A laser receiver on a concrete levelling robot stands on a 40 mm aluminium tube, which drops into a foot and is clamped about 270 mm higher up, so that it can be lifted out without tools. The foot is welded under an upright folded aluminium channel, 80 mm wide, whose back lies 33 mm behind the tube's axis and whose lower end is 26 mm above the fresh concrete, which the foot must not touch. It carries 23 N of weight and about 20 N sideways when the robot brakes; rain and wash water run down inside the tube, and 400 are needed a year.

The tube needs a socket that locates it sideways, a floor to stand on and a way out for water. All three come from one block, milled from 6061-T6 plate, which welds to the aluminium channel.

The block is 14 mm thick, so it ends 12 mm above the concrete. A bore of 40.6 mm, 9 mm deep, gives the tube 0.3 mm all round: loose enough to drop in, close enough to hold its foot in place. The 5 mm floor carries the weight with ease.

A 12 mm hole in the floor drains the tube and lets slurry be rinsed out.

The outline is as wide as the channel and flush with its back, so the weld runs along matching edges, except at the channel's two folds: these are rounded to 12.5 mm outside, and the block's square back corners stand out about 5 mm beyond them. At the front it ends 28 mm from the axis, with 28 mm corner radii, which leaves about 8 mm of wall before the bore and no sharp corner there to catch concrete.

The model, in CadQuery:

```python
"""Mast foot."""

import cadquery as cq

FORK_T = 5
SCRAPER_Y = 470
MAST_Y = 508
MAST_D = 40
HOLDER_W = 80
FOOT_T = 14
FOOT_SUNK = 9
HOLDER_BACK = MAST_Y - SCRAPER_Y - FORK_T
MAST_PLAY = 0.6

FOOT_BORE, FOOT_DRAIN = MAST_D + MAST_PLAY, 12


def make_mast_foot():
    return (
        cq.Workplane("XY", origin=(0, -HOLDER_BACK, -FOOT_T))
        .box(HOLDER_W, HOLDER_BACK + 28, FOOT_T, centered=(True, False, False))
        .edges("|Z and >Y")
        .fillet(28)
        .faces(">Z")
        .workplane(origin=(0, 0, 0))
        .cboreHole(FOOT_DRAIN, FOOT_BORE, FOOT_SUNK)
    )


result = make_mast_foot()
```
